A toy's eye is pushed into its carrier from the front, and this piece locks it from behind, by hand and for good. The eye's round skirt is 25 mm across. It has a groove of 24.2 mm diameter, which leaves 2 mm between the end of the carrier's collar (25.2 mm inside, 29.4 mm outside) and the groove's rear shoulder; the skirt's end tapers to 24 mm. Slots leave about 27 mm2 of that shoulder, and a plug later fills the skirt so that it can't close in. The case wall stands 15.9 mm from the axis. A child may pull the eye with 90 N. Make 60,000 a year.

Snapping over 25 mm and closing on 24.2 mm stretches the washer by 0.8 / 24.2 = 3.3%. Acetal takes that once and springs back, where a brittle plastic could crack, so the washer is moulded in acetal.

It is a plain ring, 24.2 mm inside and 2 mm thick, which fills the 2 mm gap without slack. The outside is 29.4 mm, the same as the collar, so it bears on the collar's full width and clears the case wall by 1.2 mm.

Both inner edges stay sharp, because either may do the holding: 90 N / 27 mm2 = 3.3 MPa. A pull test on samples should confirm it.

A 0.3 mm chamfer on one inner edge would ease the start, but the washer would then hold only with that edge toward the collar, and nothing stops a hand from fitting it back to front. The chamfer would then lie on the shoulder and leave only 0.1 mm of the 0.4 mm catch, about 7 mm2, so a child could pull the eye out. The washer does without: the skirt's taper starts at 24 mm, inside the 24.2 mm hole, so it starts with a sharp edge and holds either way round.

CAD program (CadQuery, mm):

```python
"""Lock washer. It snaps over the skirt's end behind the carrier, as on a safety eye."""

import cadquery as cq

PLAY = 0.2
EYE_WALL = 2.0
SKIRT_D = 25
COLLAR_D = SKIRT_D + 2 * (PLAY + EYE_WALL)
LOCK_WASHER_T, CATCH = 2, 0.4  # the acetal washer stretches 3.3% on its way on; 90 N press the catch with 3.3 MPa


def washer(outer, inner, thick):
    return cq.Workplane("XY").circle(outer / 2).circle(inner / 2).extrude(thick)


# Both inner edges stay sharp, so that it holds either way round; the skirt's taper starts it
result = washer(COLLAR_D, SKIRT_D - 2 * CATCH, LOCK_WASHER_T)
```
